A rack on a robot's turntable is turned through a large ring gear with 128 hardened teeth of module 3, 20° pressure angle and 22 mm face. The pinion that drives it, 500 a year, sits 223.5 mm from the ring's centre on a 14 mm gearbox shaft with a 5 mm key that stands 2 mm proud of the shaft and is 20 mm long. A shoulder lies on one side of it, and an end screw with washer on the other. The ring needs up to 300 N·m and turns at 15 rpm, both ways. A guard leaves a radius of 37.5 mm round the shaft. Dust gets in.

The centre distance fixes the tooth count: 2 × 223.5 / 3 − 128 = 21. The tip diameter is 69 mm, inside the guard.

At the ring's peak the pinion carries 300 × 21 / 128 = 49 N·m, or 1,560 N at the teeth. That bends them at only about 72 MPa, so wear in dust decides, not strength. C45, hobbed and then hardened, matches the ring's hard teeth.

The key is the tighter limit. It takes 49 / 0.007 = 7.0 kN on about 15 × 2 mm of flat side, 234 MPa, so the drive shouldn't be rated above this peak.

I make the face 24 mm, 2 mm wider than the ring's, so the ring's whole face stays in mesh if heights vary a little. The teeth are thinned by 0.15 mm for backlash. The bore is ground last, to 14.02 mm, since hardening moves it.

CAD program (build123d, mm):

```python
"""Pinion."""

import math
from build123d import *

def sin(degrees):
    return math.sin(math.radians(degrees))


def cos(degrees):
    return math.cos(math.radians(degrees))


def tan(degrees):
    return math.tan(math.radians(degrees))


def polar(radius, angles):
    return [(radius * cos(a), radius * sin(a)) for a in angles]


SIDES = (-1, 1)  # the two flanks of a tooth
BOX_SHAFT_D = 14
KEY_W = 5
KEY_HUB = 2.3
MODULE = 3
PINION_TEETH = 21
PINION_FACE = 24
BACKLASH = 0.15


def chamfered(steps):
    """Points (radius, z) of a turned outline from steps (diameter, z) or (diameter, z, chamfer)."""
    corners, points = [Vector(s[0] / 2, s[1]) for s in steps], []
    for k, (step, corner) in enumerate(zip(steps, corners)):
        if len(step) > 2:
            points += [corner + (other - corner).normalized() * step[2] for other in (corners[k - 1], corners[(k + 1) % len(steps)])]
        else:
            points.append(corner)
    return [(p.X, p.Y) for p in points]


def section(steps):
    """Half section of a round piece, ready to revolve about z."""
    with BuildSketch(Plane.XZ) as half:
        Polygon(*chamfered(steps), align=None)
    return half.sketch


def gear_outline(teeth):
    """Involute teeth of 20 degrees, one of them on +x."""
    pitch_r = MODULE * teeth / 2
    base_r, root_r, tip_r = pitch_r * cos(20), pitch_r - 1.25 * MODULE, pitch_r + MODULE

    def half_tooth(r):
        pressure = math.degrees(math.acos(min(base_r / r, 1)))
        return 90 / teeth - math.degrees(BACKLASH / 2 / pitch_r - tan(20) + tan(pressure)) - 20 + pressure

    start_r = max(base_r, root_r)
    radii = [start_r + (tip_r - start_r) * k / 4 for k in range(5)]
    edges = []
    for middle in [360 * k / teeth for k in range(teeth)]:
        up, down = [[polar(r, [middle + way * half_tooth(r)])[0] for r in radii] for way in SIDES]
        foot, heel, toe = polar(root_r, [middle - half_tooth(start_r), middle + half_tooth(start_r), middle + 360 / teeth - half_tooth(start_r)])
        for flank, root in ((up, foot), (down, heel)):
            edges += [Edge.make_line(root, flank[0]), Edge.make_spline(flank)] if start_r > root_r else [Edge.make_three_point_arc(*flank[::2])]
        edges += [Edge.make_three_point_arc(up[-1], polar(tip_r, [middle])[0], down[-1]), Edge.make_three_point_arc(heel, polar(root_r, [middle + 180 / teeth])[0], toe)]
    return Face(Wire(edges))


def keyed_bore(d, key, deep):
    with BuildSketch() as bore:
        Circle(d / 2)
        Rectangle(d / 2 + deep, key, align=(Align.MIN, Align.CENTER))
    return bore.sketch


def pinion_steps(stock=0.0):
    tip_d, bore = MODULE * (PINION_TEETH + 2), BOX_SHAFT_D + 0.02 - 2 * stock
    return [(bore, 0, 0.5 + stock), (tip_d, 0, 0.5), (tip_d, PINION_FACE, 0.5), (bore, PINION_FACE, 0.5 + stock)]


with BuildPart() as pinion:
    revolve(section(pinion_steps()), Axis.Z)
    with BuildSketch():
        Circle(MODULE * PINION_TEETH)
        add(gear_outline(PINION_TEETH), mode=Mode.SUBTRACT)
        add(keyed_bore(BOX_SHAFT_D - 1, KEY_W + 0.02, KEY_HUB + 0.5))
    extrude(amount=PINION_FACE, mode=Mode.SUBTRACT)

result = pinion.part
```
